Lid of the sealed electronics tub in a robotic mower, hosed down (IPX6). x runs rearward and y right from mid-axle, z up from the ground.
- Seat: tub rim at z 153, with a foam seal along (−497, ±70), (−376, ±70), (−300, ±140), (123, ±140).
- 3.9 mm screws at ±y: (−470, 81), (−400, 81), (−335, 122), (−265, 151), (−185, 151), (−105, 151), (−20, 151), (55, 151), (96, 151).
- Contents reach z 165 in the nose (x < −362), 218 amidships, though only 214 at x = −260, −75 and 0, and 198 over the battery plugs (x 60–80, |y| < 60). A 22 mm motor at (−118, 0) reaches 265, with leads beside it.
- The cover above has its underside at z = 271 + 0.125x, open for |y| < 68 from x −459 to −92. Over that opening thin wires cross at z 274, and a circuit board at z 258 ends at x = −146. From x = 69 back, a handle hangs down to z 211, and to 200 at the sides.
- Pass three cables whose plugs need a 20 mm hole, and five thin leads; carry a 28 mm speaker; let the air inside breathe.
- 60,000 a year.

Contents of very different heights decide the shape. One flat roof over the motor would hit the cover, so the lid steps: 178 mm high at the nose, 224 amidships, 172 at the tail and 204 over the battery plugs, under the handle. A round turret to 272 rises through the cover's opening. It is 38 mm wide inside, which leaves room for the leads beside the motor.

Glass-filled polypropylene is stiff for its price and doesn't take up water. Everything draws vertically, so a two-plate mould does it, with walls of about 4 mm and 1.5° of draft on the rooms.

The flat 4 mm flange reaches 6.5 mm outside the seal's line, with round ears at the 18 screws. Three ribs stiffen the middle roof; they end at z 216, 2 mm above what lies under them.

Three 20 mm and five 10 mm holes take grommets. A 12.2 mm hole takes a membrane vent, and the speaker seals against a round pad from inside.

The rear edge has 300 mm without a screw. Only the wall of the rear room stiffens it there, so it must be jet-tested.

The part in FreeCAD (millimetres):

```python
"""Inner lid."""

import math
import FreeCAD as App
import Part
from FreeCAD import Vector


def tan(degrees):
    return math.tan(math.radians(degrees))


def polar(radius, degrees, x=0, y=0):
    return x + radius * math.cos(math.radians(degrees)), y + radius * math.sin(math.radians(degrees))


def both(points):
    """Each place, and its twin on the other side of the mower."""
    return [(p[0], side * p[1], *p[2:]) for p in points for side in (-1, 1)]


STOUT = 4
ROOT, MOUTH = STOUT / 2, 3.5  # radii where stout walls meet: in the corner, and at the mouth of a well behind it
DRAFT = 1
BORE_DRAFT = 0.6
BIG, SMALL = (3.9, 2.9, 4.4, 8.4), (2.9, 2.1, 3.3, 6.4)
GROMMET_HOLE, PLUG_HOLE = 10, 20  # each passes the plug of its lead, whose grommet then closes it
PLATE_Z = 150
SEAL_LINE = [(-497, 0), (-497, 70), (-376, 70), (-300, 140), (123, 140), (123, 0)]
SEAL_Z = PLATE_Z + 3
INNER_SCREWS = both([(-470, 81), (-400, 81), (-335, 122), (-265, 151), (-185, 151), (-105, 151), (-20, 151), (55, 151), (96, 151)])
INNER_TOPS = (178, 224, 172, 272, 204)  # front, middle, rear, over the lift motor, and over the battery's plugs
LID_GROMMETS = [(-425, -14, INNER_TOPS[0]), (-55, -8, INNER_TOPS[1]), (-30, 34, INNER_TOPS[1])]  # sensor module, keypad, LiDAR
SWITCH_GROMMETS = [(x, y, INNER_TOPS[1]) for x, y in (*both([(-30, 105)]), (-30, -42))]  # casters, stop
LEAD_GROMMETS = both([(-335, 30, INNER_TOPS[1])])  # charging blades
SPEAKER, VENT = (35, -70), (35, 70)
SPEAKER_Z, SPEAKER_EAR = INNER_TOPS[1] - STOUT - 1.2, 19  # its face, which squeezes a 1.5 O-ring
SPEAKER_SCREWS = [polar(SPEAKER_EAR, a, *SPEAKER) for a in (90, 270)]
LIFT_X = -118


def whole(half):
    """A symmetric outline from its right half."""
    return [*half, *((x, -y) for x, y in reversed(half) if y)]


def outline(points, z):
    """A closed wire at the height z; the third number in a point is that corner's radius."""
    edges, corners = [], []
    for before, here, after in zip([points[-1], *points], points, [*points[1:], points[0]]):
        at, r = Vector(here[0], here[1], z), here[2]
        a, b = ((Vector(p[0], p[1], z) - at).normalize() for p in (before, after))
        if r:
            half = a.getAngle(b) / 2
            middle = at + (a + b).normalize() * (r / math.sin(half) - r)
            corners.append((at + a * (r / math.tan(half)), middle, at + b * (r / math.tan(half))))
        else:
            corners.append((at, None, at))
    for (start, middle, end), following in zip(corners, [*corners[1:], corners[0]]):
        if middle is not None:
            edges.append(Part.Arc(start, middle, end).toShape())
        edges.append(Part.LineSegment(end, following[0]).toShape())
    return Part.Wire(edges)


def inset(points, by, radius, z):
    """An outline with round corners, moved in by a distance."""
    turn = math.copysign(1, sum(a[0] * b[1] - a[1] * b[0] for a, b in zip(points, [*points[1:], points[0]])))
    moved = []
    for before, here, after in zip([points[-1], *points], points, [*points[1:], points[0]]):
        u = Vector(here[0] - before[0], here[1] - before[1], 0).normalize()
        v = Vector(after[0] - here[0], after[1] - here[1], 0).normalize()
        way = Vector(-u.y - v.y, u.x + v.x, 0) * (turn * by / (1 + u.dot(v)))
        moved.append((here[0] + way.x, here[1] + way.y, radius and radius - by * math.copysign(1, u.cross(v).z * turn)))
    return outline(moved, z)


def drafted(points, root, tip, draft=DRAFT, by=0, radius=0):
    """An outline, stood from the height root to the height tip; it narrows toward the tip."""
    narrowed = by + abs(tip - root) * tan(draft)
    return Part.makeLoft([inset(points, by, radius, root), inset(points, narrowed, radius, tip)], True, True)


def peg(x, y, root, tip, d, draft=DRAFT):
    """A round boss or core pin along z, d across at its tip."""
    height, at, way = abs(tip - root), Vector(x, y, root), Vector(0, 0, math.copysign(1, tip - root))
    if draft:
        return Part.makeCone(d / 2 + height * tan(draft), d / 2, height, at, way)
    return Part.makeCylinder(d / 2, height, at, way)


def rounded(solid, z, radius):
    """A solid with the edges of its flat end at the height z rounded."""
    return solid.makeFillet(radius, [e for e in solid.Edges if abs(e.CenterOfMass.z - z) < 0.01])


def boss(x, y, root, tip, screw=BIG):
    return peg(x, y, root, tip, screw[3], BORE_DRAFT)


def pilot(x, y, mouth, floor, screw=BIG):
    return peg(x, y, mouth - math.copysign(0.5, floor - mouth), floor, screw[1], BORE_DRAFT)


def rib(x, y, root, tip, thick=1.8, draft=BORE_DRAFT):
    """A rib across the lid at x, from -y to y, thick across at its tip."""
    half = thick / 2 + abs(tip - root) * tan(draft)
    return drafted([(x - half, -y), (x + half, -y), (x + half, y), (x - half, y)], root, tip, draft)


def plan(half):
    """The corners of a symmetric outline."""
    return [p for p in whole(half) if p[1]]


def circle_of(pcd, count, start=0, x=0, y=0):
    return [polar(pcd / 2, start + 360 * k / count, x, y) for k in range(count)]


def seams(shape, parts):
    """The edges of a shape where the surfaces of its parts cross."""
    old = Part.Compound([e for part in parts for e in part.Edges])
    found = []
    for e in shape.Edges:
        centre = Part.Vertex(e.valueAt((e.FirstParameter + e.LastParameter) / 2))
        if centre.distToShape(old)[0] > 0.001:
            found.append(e)
    return found


front, middle, rear, turret, plugs = INNER_TOPS
top = SEAL_Z + STOUT
rooms = [([(-493, 0), (-493, 66), (-340, 66), (-340, 0)], front), ([(-362, 0), (-362, 76), (-298, 136), (66, 136), (66, 0)], middle), ([(40, 0), (40, 130), (119, 130), (119, 0)], rear),
         ([(36, 0), (36, 68), (96, 68), (96, 0)], plugs)]

plate = drafted(plan(SEAL_LINE), SEAL_Z, top, by=-6.5, radius=10)
outside = [(drafted(plan(half), top - 1, z, 1.5, 0, 12), z) for half, z in rooms] + [(peg(LIFT_X, 0, middle - 1, turret, 46, 1.5), turret)]
outside = [rounded(room, z, STOUT + ROOT) for room, z in outside]
lid = plate.multiFuse(outside).removeSplitter()
lid = lid.makeFillet(ROOT, seams(lid, [plate, *outside]))

within = [(drafted(plan(half), SEAL_Z - 0.5, z - STOUT, 1.5, STOUT - 0.1, 12), z) for half, z in rooms] + [(peg(LIFT_X, 0, middle - STOUT - 1, turret - STOUT, 38.4, 1.5), turret)]
within = [rounded(room, z - STOUT, ROOT) for room, z in within]
hollow = lid.cut(within).removeSplitter()
lid = hollow.makeFillet(MOUTH, seams(hollow, [lid, *within]))

lid = lid.multiFuse([peg(x, y, SEAL_Z, top, 14) for x, y in INNER_SCREWS]).removeSplitter()
lid = lid.multiFuse([rib(x, 132, middle - 3, middle - 8, 2.4) for x in (-260, -75, 0)]).removeSplitter()
lid = lid.multiFuse([peg(*SPEAKER, middle - 1, SPEAKER_Z, 34), *(boss(x, y, middle - 2, tip, SMALL) for x, y in SPEAKER_SCREWS for tip in (SPEAKER_Z, middle + 5.5))]).removeSplitter()
lid = lid.cut([peg(*SPEAKER, middle - 9, middle - STOUT, 27.3, 0), *(pilot(x, y, SPEAKER_Z, SPEAKER_Z + 8.8, SMALL) for x, y in SPEAKER_SCREWS)]).removeSplitter()
holes = [peg(x, y, SEAL_Z - 1, top + 1, BIG[2]) for x, y in INNER_SCREWS] + [peg(x, y, z + 1, z - STOUT - 1, GROMMET_HOLE, BORE_DRAFT) for x, y, z in SWITCH_GROMMETS + LEAD_GROMMETS]
holes += [peg(x, y, z + 1, z - STOUT - 1, PLUG_HOLE, BORE_DRAFT) for x, y, z in LID_GROMMETS]
holes += [peg(*VENT, middle - STOUT - 1, middle + 1, 12.2), *(peg(*p, middle - STOUT - 1, middle + 1, 5.5) for p in [SPEAKER, *circle_of(16, 6, 0, *SPEAKER)])]
lid = lid.cut(holes).removeSplitter()

result = lid
Part.show(result)
```
